Where a 6 mm mains cord leaves the end of a hair curler's handle, this piece covers the live joints, leads the cord round a bend, and keeps it from kinking; it turns with the cord, close behind a fixed end ring 21.6 mm across, whose rear face is the datum. It encloses the end of a stiff plastic rotor: a neck 10.4 mm across from 0.4 to 1.5 mm, a 13 mm collar to 2.7 mm, and two arms 8 mm wide that start beside the neck, at 0.3 mm, and follow an 80° bend of 14 mm radius to an eye round the cord, the outer one only about 4 mm wide halfway round, all inside an outline that narrows from 15.8 to 10.3 mm. The crimped and soldered ends lie in the open window between the arms, on a 2.2 mm pin that ends at 9.7 mm on the rotor's axis and on the tongue of an 8 mm brass ring that ends at 6.2 mm; a ferrule 7 mm across and 3.5 mm long grips the cord in front of the eye, the rotor bears the cord's pull of 30 N, and 100,000 are made each year.

Covering wired joints of this shape with a separate boot would leave gaps, so I mould the piece directly over rotor and cord, in soft TPE. The mould parts in the plane of the bend.

The material flows through the window between the arms and closes round them. That links it with the rotor, so it can't be peeled off the live joints, and it also fills the neck. It starts 0.3 mm behind the end ring, so it turns without rubbing. Its outside shrinks from 18 mm to 12.4 mm round the bend, which keeps about 1.1 mm of soft skin over the arms.

Past the bend a straight tail, 24 mm long, tapers to about 8 mm. Grooves about 0.75 mm deep, at a 4 mm pitch, make it more and more pliable toward its end, so the cord bends over a length and not at one edge.

The model, in FreeCAD:

```python
"""Cord elbow. X runs along the handle's axis toward the cord, which bends toward -Y; the end ring's rear face lies at x = 138."""

from math import atan2, cos, degrees, radians, sin, tan
import FreeCAD as App
import Part
from FreeCAD import Vector

DRAFT = 0.75
PLAY = 0.15
HANDLE_END = 132.5
RING_L = 5.5
NECK_BORE = 7.6
DISC_X = 116.5
DISC_T = 1.5
PIN_D = 2.2
PIN_END = 147.7
PIN_CUP = 3.3
SLIP_R, SLIP_WALL, SLIP_FROM, SLIP_TO, SLIP_MITRE, SLIP_EYE = 4, 0.3, 121.5, 144.2, 60, 142.3
ROTOR_R, ROTOR_FROM, ROTOR_TO, GROOVE_R, GROOVE_X, GROOVE_W, BARRIER_R = 6.5, 127.5, 140.7, 5.2, 134.5, 2.2, 2
ELBOW_X, ELBOW_R, ELBOW_D = HANDLE_END + RING_L + 0.3, 14, (18, 17.8, 16.8, 14.8, 12.4)
ELBOW_BEND, TAIL_L, TAIL_RIBS, TAIL_D = 80, 24, 6, 8.4
CORD_D, CORE_D, COPPER_D, CORD_IN, CORD_OUT = 6, 2.2, 1.15, 5.5, 8
FERRULE_D, FERRULE_L = 7, 3.5
ANCHOR_SKIN = 1.1
ANCHOR_H = 8
ANCHOR_WAY = 7.8
ANCHOR_BOW = 4.9
EYE_L = 2

X_AXIS, Z_AXIS = Vector(1, 0, 0), Vector(0, 0, 1)


def turned(*outline):
    """An outline of (x, radius) turned about the axis."""
    points = [Vector(x, r, 0) for x, r in outline]
    return Part.Face(Part.makePolygon(points + points[:1])).revolve(Vector(), X_AXIS, 360)


def rod(r, start, end):
    return Part.makeCylinder(r, end - start, Vector(start, 0, 0), X_AXIS)


def circle(r, plane):
    wire = Part.Wire(Part.makeCircle(r))
    wire.Placement = plane
    return wire


def cylinder(r, length, plane):
    solid = Part.makeCylinder(r, length)
    solid.Placement = plane
    return solid


SLIP_CUT = SLIP_TO - SLIP_R * tan(radians(SLIP_MITRE))


def make_swivel_ring():
    """Its rear end is mitred to a tongue, which stands out of the rotor."""
    size = 10 * SLIP_R
    waste = Part.makeBox(size, size, size, Vector(-size / 2, -size / 2, 0))
    waste.Placement = App.Placement(Vector(SLIP_CUT, 0, 0), App.Rotation(Vector(0, 1, 0), 90 - SLIP_MITRE))
    tube = rod(SLIP_R, SLIP_FROM, SLIP_TO + 1).cut(rod(SLIP_R - SLIP_WALL, SLIP_FROM, SLIP_TO + 1))
    return tube.cut(waste)


def elbow_plane(angle, on=0):
    """Across the cord, so far round the elbow's bend, and so far straight on from there."""
    a = radians(angle)
    return App.Placement(
        Vector(ELBOW_X + ELBOW_R * sin(a) + on * cos(a), ELBOW_R * (cos(a) - 1) - on * sin(a), 0),
        App.Rotation(Z_AXIS, Vector(-sin(a), -cos(a), 0), Vector(cos(a), -sin(a), 0)),
    )


SHEATH = elbow_plane(ELBOW_BEND, -CORD_IN)
FERRULE_AT = elbow_plane(ELBOW_BEND, 1 - CORD_IN)
EYE = elbow_plane(ELBOW_BEND, 1 - CORD_IN + FERRULE_L)


def make_cord_end():
    """Both cores keep their insulation up to the terminals, and lie slack in a curve."""
    below = -SLIP_R - 1.3
    across = App.Rotation(Vector(0, 1, 0), Z_AXIS, X_AXIS)
    cord = cylinder(CORD_D / 2, CORD_IN + TAIL_L + CORD_OUT, SHEATH)
    for start, z in ((Vector(PIN_END, 0, 0), 1.2), (Vector(SLIP_TO, 0, below), -1.2)):
        curve = Part.BSplineCurve()
        curve.interpolate(
            Points=[start, SHEATH.multVec(Vector(z, 0, 0))],
            InitialTangent=X_AXIS,
            FinalTangent=SHEATH.Rotation.multVec(Z_AXIS),
        )
        path = Part.Wire(curve.toShape())
        cord = cord.fuse(path.makePipeShell([circle(CORE_D / 2, App.Placement(start, across))], True, False))
    cord = cord.fuse(rod(COPPER_D / 2, PIN_END - PIN_CUP, PIN_END))

    bend = 0.8 * COPPER_D
    start = Vector(SLIP_TO, 0, below)
    bend_from = Vector(SLIP_EYE + bend, 0, below)
    bend_mid = Vector(SLIP_EYE + bend * (1 - sin(radians(45))), 0, below + bend * (1 - cos(radians(45))))
    bend_to = Vector(SLIP_EYE, 0, below + bend)
    path = Part.Wire([
        Part.LineSegment(start, bend_from).toShape(),
        Part.Arc(bend_from, bend_mid, bend_to).toShape(),
        Part.LineSegment(bend_to, Vector(SLIP_EYE, 0, 1 - SLIP_R)).toShape(),
    ])
    return cord.fuse(path.makePipeShell([circle(COPPER_D / 2, App.Placement(start, across))], True, False))


def make_cord_ferrule():
    """Crimped on the sheath, it bears on the rotor's eye and gives it the cord's pull."""
    return cylinder(FERRULE_D / 2, FERRULE_L, FERRULE_AT).cut(cylinder(CORD_D / 2, FERRULE_L, FERRULE_AT))


def elbow_bend(under=0):
    """The elbow's outer form up to its tail, or one that lies under it."""
    sections = [
        circle(d / 2 - under, elbow_plane(ELBOW_BEND * k / (len(ELBOW_D) - 1)))
        for k, d in enumerate(ELBOW_D)
    ]
    return Part.makeLoft(sections, True, False, False, 8)


def tongue_way():
    """Room under the outer arm, through which the rotor's mould reaches the brass ring's tongue."""
    width, length = 2 * SLIP_R + 0.6, 3 * ELBOW_R
    flare = 2 * length * tan(radians(DRAFT))
    sections = []
    for x, more in ((ROTOR_TO, 0), (ROTOR_TO + length, flare)):
        y, z = (width + more) / 2, (GROOVE_R + more) / 2
        points = [Vector(x, j * y, k * z - GROOVE_R / 2) for j, k in ((-1, -1), (1, -1), (1, 1), (-1, 1))]
        sections.append(Part.makePolygon(points + points[:1]))
    return Part.makeLoft(sections, True, True)


def draft_slice(foot, out):
    """The triangle that the draft adds outside a wall of the window."""
    top = foot + Z_AXIS * ANCHOR_H
    return Part.Face(Part.makePolygon([foot, top, top + out * (ANCHOR_H * tan(radians(DRAFT))), foot]))


def anchor_window(corners, bow):
    """Upper half of the window, widening upward, with round corners. An arc through bow closes the outline."""
    arc = Part.Arc(corners[-1], bow, corners[0]).toShape()
    centre = arc.Curve.Center
    outline = Part.Wire(Part.makePolygon(corners).Edges + [arc])
    core = Part.Face(outline).extrude(Z_AXIS * ANCHOR_H)

    # outward directions of the walls, where they leave each corner and where they reach it
    walls = [(b - a).cross(Z_AXIS).normalize() for a, b in zip(corners, corners[1:])]
    leaving = walls + [(corners[-1] - centre).normalize()]
    reaching = [(corners[0] - centre).normalize()] + walls

    added = [draft_slice(a, out).extrude(b - a) for a, b, out in zip(corners, corners[1:], walls)]
    sweep = degrees(leaving[-1].getAngle(reaching[0]))
    added.append(draft_slice(corners[-1], leaving[-1]).revolve(centre, Z_AXIS, sweep))
    for corner, before, after in zip(corners, reaching, leaving):
        turn = degrees(atan2(before.cross(after).z, before.dot(after)))
        if turn > 0:
            added.append(draft_slice(corner, before).revolve(corner, Z_AXIS, turn))
    return core.multiFuse(added)


def cord_anchor():
    """Two arms run round the bend to the cord's eye. Pin and ferrule are crimped through the window between them, and the elbow then fills it."""
    half, root, r = ANCHOR_WAY / 2, ROTOR_TO - 0.5, ELBOW_D[-1] / 2 - ANCHOR_SKIN
    outer, inner = [
        [EYE.multVec(Vector(0, s * half, back)) for back in (-FERRULE_L, 0)] for s in (-1, 1)
    ]
    bow = elbow_plane(ELBOW_BEND / 2).multVec(Vector(0, -ANCHOR_BOW, 0))
    slab = Part.makeBox(
        3 * ELBOW_R, 3 * ELBOW_R, ANCHOR_H, Vector(ELBOW_X, -1.5 * ELBOW_R, -ANCHOR_H / 2)
    )
    window = anchor_window([Vector(root, half, 0), Vector(root, -half, 0), *inner, *reversed(outer)], bow)
    eye = Part.makeCone(r + PLAY / 2, r - PLAY, EYE_L)
    eye.Placement = EYE
    arms = elbow_bend(ANCHOR_SKIN).common(slab).cut(window).cut(window.mirror(Vector(), Z_AXIS))
    return arms.cut(tongue_way()).fuse(eye)


def rotor_form():
    """From the front: nose, ring seat, bearing with its groove, key for the elbow, the barrier between the poles, and the cord's anchor."""
    nose, a, b = DISC_X + DISC_T + 0.8, GROOVE_X - GROOVE_W / 2, GROOVE_X + GROOVE_W / 2
    return turned((nose, 0), (nose, 2.2), (SLIP_FROM, SLIP_R - 0.1), (ROTOR_FROM, SLIP_R - 0.1), (ROTOR_FROM + 0.6, ROTOR_R), (a - 0.05, ROTOR_R), (a, GROOVE_R),
                  (b, GROOVE_R), (b + 0.05, NECK_BORE - PLAY), (ELBOW_X, NECK_BORE - PLAY), (ELBOW_X + 0.1, GROOVE_R), (ELBOW_X + 1.2, GROOVE_R),
                  (ELBOW_X + 1.3, ROTOR_R), (ROTOR_TO - 0.1, ROTOR_R), (ROTOR_TO, BARRIER_R + 0.1), (SLIP_TO, BARRIER_R), (SLIP_TO, 0)).fuse(cord_anchor())


def elbow_form():
    step, taper = TAIL_L / TAIL_RIBS, (ELBOW_D[-1] - TAIL_D) / 2 / TAIL_RIBS
    ribs = [(k * step + at, ELBOW_D[-1] / 2 - k * taper - deep) for k in range(TAIL_RIBS) for at, deep in ((0, 0), (2, 0.15), (2.3, 1), (3.6, 1))][:-2]
    outline = [(0, 0), *ribs, (TAIL_L, TAIL_D / 2 - 0.2), (TAIL_L, 0), (0, 0)]
    tail = Part.Face(Part.makePolygon([Vector(r, 0, z) for z, r in outline])).revolve(Vector(), Z_AXIS, 360)
    tail.Placement = elbow_plane(ELBOW_BEND)
    return elbow_bend().fuse(tail)


def wired_rotor():
    """All that the elbow is moulded over."""
    return (
        rotor_form()
        .fuse(rod(PIN_D / 2, ROTOR_TO, PIN_END))
        .fuse(make_swivel_ring())
        .fuse(make_cord_end())
        .fuse(make_cord_ferrule())  # the eye is drawn solid, without the gap between its bore and the cord
    )


result = elbow_form().cut(wired_rotor()).removeSplitter()
Part.show(result)
```
